Outer half of a toy robot's upper arm, one for each arm: 200,000 a year. x runs along the arm from the shoulder axis, y along that axis, z outward from the joint with the inner half, in mm.

- Inner half: meets it at z 0. Its screw wells open at (7, 0), z 0, and at (45, 0), z −4.8; each mouth is 5 across and 1 deep. A 2.3 × 8 thread-forming screw comes through each and stands 6.5 past the mouth's floor.
- Torso: sockets 6.25 across, from y ±14.9 to ±18.4. A rubber ring, 6 bore and 2 thick, goes in front of each and wants squeezing to 1.6. The arm swings in a gap of y ±14.55, which narrows to ±12.7 from 8.7 above the shoulder axis. It goes from 63 degrees below level to 28 above, where this half meets the torso.
- Forearm: a tongue of radius 9, z ±4.75, bore 5.2, turns 90 degrees about (45, 0).
- On the tongue's outer face: a washer 5.3 × 10 × 1, then a spring, 5.7 inside and 7.5 outside, giving 27 N at 7.5 long.

A child may push 10 N at the fist, 100 from the shoulder.

If the shell is the same on both sides of y = 0, one mould makes left and right arms. So drum, beam, pad and strip are all symmetrical.

The shoulder is a drum with a 6 mm stub on each face. The stubs are split along the joint, half in each shell, so they mould without slides. The drum's faces lie about 13.3 mm from the middle, which leaves the rings their 1.6 mm.

At the elbow one post does three jobs: the forearm turns on it, the washer and spring are threaded on it, and the screw from the inner half bites in its end. It is 4.8 mm across near the tip and ends at z −5.8, nested 1 mm in the well. The cap over it has its floor at z 13.3, which sets the spring to 7.5 mm.

A second boss at x 7 ties the shoulder end. Walls are 1.5 mm, in moulded ABS, which gives a little under a child's push and holds the screws' threads. The strip is hollowed from inside as well: a solid one, with the beam's wall under it, makes the plastic 3.2 mm thick, over twice the wall, and sinks on the face that shows. Its pocket is 1.7 mm deep, up to z 10.2, with a floor 12.8 × 5.5 mm, and leaves 1.5 mm.

The part in CadQuery (millimetres):

```python
"""Upper arm outer."""

import math
import cadquery as cq

WALL = 1.5
DRAFT = 1  # outer walls
RIB_DRAFT = 0.6  # bosses, ribs and bores
PILOT_D = 1.9
BOSS_D = 4.8
NEST = 1
DRUM = [(11.5, 0), (11.5, 10.8), (11, 11.4), (8, 12.4), (7.4, 13.2), (0, 13.45)]  # radius, half width
TRUNNION_D = 6
TRUNNION_END = 18
DELTOID = [(1.5, 10.3, 9), (15.6, 10.3, 9), (1.5, 8, 11.3), (16, 8, 11.3), (17, 9, 8.5)]
BEAM = [(8, 8.5, 7.7), (8, 6.3, 10), (44, 8.5, 7.7), (44, 6.3, 10)]
ARM_PAD = [(0.3, 8.7, 10), (13.2, 8.5, 10), (4.5, 8.5, 12.4), (13, 8.2, 12.8), (0.5, 6, 11.4), (6.8, 6, 14.9), (11.2, 6, 14.9)]
ARM_STRIP = [(18, 4.6, 10), (34.5, 4.6, 10), (19, 3.6, 11.7), (33.5, 3.6, 11.7)]
UPPER_ARM_L, ARM_SCREW_X = 45, 7
BARREL = [(9.2, 0), (9.05, 8), (7.2, 10.3), (6.8, 10.3), (5.4, 14.8), (0, 14.8)]
TONGUE_T = 4.75
CLEVIS_R = 9.5
PIVOT_D = 5


def both(points):
    """The corners and their mirror images across x = 0."""
    return [*points, *((-p[0], *p[1:]) for p in reversed(points) if p[0])]


def abreast(points):
    """The corners and their mirror images across y = 0."""
    return [(x, side * y, z) for x, y, z in points for side in (1, -1)]


def grown(outline, by):
    """The outline with every side moved outward."""
    corners = [cq.Vector(*p) for p in outline]
    edges = list(zip(corners, corners[1:] + corners[:1]))
    turn = math.copysign(1, sum(a.cross(b).z for a, b in edges))
    normals = [(b - a).normalized().cross(cq.Vector(0, 0, turn)) for a, b in edges]
    return [(p + (m + n) * (by / (1 + m.dot(n)))).toTuple()[:2] for p, m, n in zip(corners, normals[-1:] + normals, normals)]


def prism(x0, x1, y0, y1, root, tip, draft=RIB_DRAFT):
    """A drafted block along z: the rectangle at the tip, wider at the root."""
    wider = 2 * abs(tip - root) * math.tan(math.radians(draft))
    return (
        cq.Workplane("XY", origin=((x0 + x1) / 2, (y0 + y1) / 2, root))
        .rect(x1 - x0 + wider, y1 - y0 + wider)
        .workplane(offset=tip - root)
        .rect(x1 - x0, y1 - y0)
        .loft(ruled=True)
    )


def turned(profile):
    """A solid of revolution about z from (radius, z) corners."""
    return cq.Workplane("XZ").polyline(profile).close().revolve(360, (0, 0, 0), (0, 1, 0))


def post(at, d, root, tip, draft=RIB_DRAFT):
    """A drafted round post or bore along z: d at the tip, wider at the root."""
    wide = d / 2 + abs(tip - root) * math.tan(math.radians(draft))
    return turned([(0, root), (wide, root), (d / 2, tip), (0, tip)]).translate((*at, 0))


def hole(at, d, mouth, end, lead=0.3, draft=0):
    """A hole along z with a lead-in at its mouth."""
    way, narrow = math.copysign(lead, end - mouth), d / 2 - abs(end - mouth) * math.tan(math.radians(draft))
    return turned([(0, mouth), (d / 2 + lead, mouth), (d / 2, mouth + way), (narrow, end), (0, end)]).translate((*at, 0))


def pilot(at, mouth, end):
    """The cored hole in which a screw forms its thread."""
    return hole(at, PILOT_D, mouth, end, draft=RIB_DRAFT)


def above(z):
    """The space above z."""
    return cq.Workplane("XY", origin=(0, 0, z)).box(400, 400, 100, centered=(True, True, False))


def hull_faces(points):
    """Area, normal and highest corner of the convex hull's faces, without those that look down."""
    planes = {}
    for i, a in enumerate(points):
        for j, b in enumerate(points[:i]):
            for c in points[:j]:
                normal = (b - a).cross(c - a)
                if normal.Length < 1e-9:
                    continue
                normal = normal.normalized()
                heights = [(p - a).dot(normal) for p in points]
                if max(heights) > 1e-7:
                    if min(heights) < -1e-7:
                        continue
                    normal = normal * -1
                if normal.z > -1e-6:
                    planes.setdefault(tuple(k for k, h in enumerate(heights) if abs(h) < 1e-7), normal)
    faces = []
    for indices, normal in planes.items():
        corners = [points[k] for k in indices]
        centre = sum(corners, cq.Vector(0, 0, 0)) * (1 / len(corners))
        arms = [p - centre for p in corners]
        first = arms[0]
        arms.sort(key=lambda v: math.atan2(first.cross(v).dot(normal), first.dot(v)))
        area = sum(p.cross(q).dot(normal) for p, q in zip(arms, arms[1:] + arms[:1])) / 2
        faces.append((area, normal, max(corners, key=lambda v: v.z)))
    return faces


def facets(corners, inset=0):
    """An armour block: flat faces through the corners, carried down to the parting at z = 0 with draft.
    inset moves every face inward, for the hollow, which is open at the parting."""
    pull, lean = cq.Vector(0, 0, 1), math.radians(DRAFT)
    points = [cq.Vector(*p) for p in sorted({*corners, *((x, y, 0) for x, y, _ in corners)})]
    cuts = []
    for _, normal, point in sorted(hull_faces(points), key=lambda f: -round(f[0], 3)):
        if abs(normal.z) < 0.9 * math.sin(lean):
            normal = cq.Vector(normal.x, normal.y, 0).normalized() * math.cos(lean) + pull * math.sin(lean)
        if all(math.degrees(normal.getAngle(other)) > 3.5 for _, other in cuts):
            cuts.append((point, normal))
    block = above(-1 if inset else 0)
    for point, normal in cuts:
        plane = cq.Plane(origin=point - normal * inset, normal=normal)
        block = block.cut(cq.Workplane(plane).rect(1000, 1000).extrude(500))
    return block


ELBOW = (UPPER_ARM_L, 0)


def round_block(profile, inset, at=(0, 0)):
    """A turned block that stands on the seam; inset as for facets."""
    ring = grown(both(profile), -inset)[:len(profile)]
    low = -1 if inset else 0
    return turned([(0, low), (ring[0][0], low), *ring[1:-1], (0, ring[-1][1])]).translate((*at, 0))


def upper_arm_body(inset=0):
    """The outer half, with pad and strip."""
    half = [(r - inset * (r > 0), y - inset) for r, y in DRUM[1:]]
    drum = (
        turned([*half, *((r, -y) for r, y in reversed(half))])
        .rotate((0, 0, 0), (1, 0, 0), 90)
        .rotate((0, 0, 0), (0, 1, 0), 90)
    )
    body = drum.intersect(above(-1 if inset else 0))
    body = body.union(round_block(BARREL if not inset else [*BARREL[:3], (0, BARREL[2][1])], inset, ELBOW))
    if inset:
        body = body.union(post(ELBOW, 2 * (BARREL[-2][0] + 0.2 - inset), 6, BARREL[-1][1] - inset, 4))
    for block in (DELTOID, BEAM, ARM_PAD, ARM_STRIP):  # hollowed too: a solid strip would sink
        body = body.union(facets(abreast(block), inset))
    return body


def clevis():
    """The gap in which the forearm's tongue turns."""
    return prism(UPPER_ARM_L - CLEVIS_R, UPPER_ARM_L + 12, -12, 12, -1, TONGUE_T + 0.25)


def upper_arm_half(inside):
    stub = (
        cq.Workplane("XZ", origin=(0, -12.4, 0))
        .circle(TRUNNION_D / 2)
        .extrude(TRUNNION_END - 12.4)
        .faces("<Y")
        .edges()
        .chamfer(0.4)
        .intersect(above(0))
    )
    bulkhead = prism(UPPER_ARM_L - CLEVIS_R - 1.2, UPPER_ARM_L - CLEVIS_R + 0.2, -12, 12, 12, -2)
    hollow = upper_arm_body(WALL).cut(bulkhead).cut(inside)
    return upper_arm_body().union(stub).union(stub.mirror("XZ")).cut(hollow).cut(clevis())


def make_upper_arm_outer():
    pivot_end = -TONGUE_T - 0.05 - NEST
    screw = (ARM_SCREW_X, 0)
    return (
        upper_arm_half(post(screw, BOSS_D, 16, 0))
        .union(post(ELBOW, PIVOT_D - 0.2, 13.8, pivot_end + 0.3))
        .union(post(ELBOW, PIVOT_D - 0.8, pivot_end + 0.3, pivot_end, 45))
        .union(post(screw, BOSS_D - 0.05, 1, -NEST))
        .cut(pilot(ELBOW, pivot_end, 13.2))
        .cut(pilot(screw, -NEST, 13.2))
        .cut(turned([(2.6, 15.5), (4, 15.5), (3.9, 14.4), (2.7, 14.4)]).translate((*ELBOW, 0)))  # the ring on the elbow cap
    )


result = make_upper_arm_outer()
```
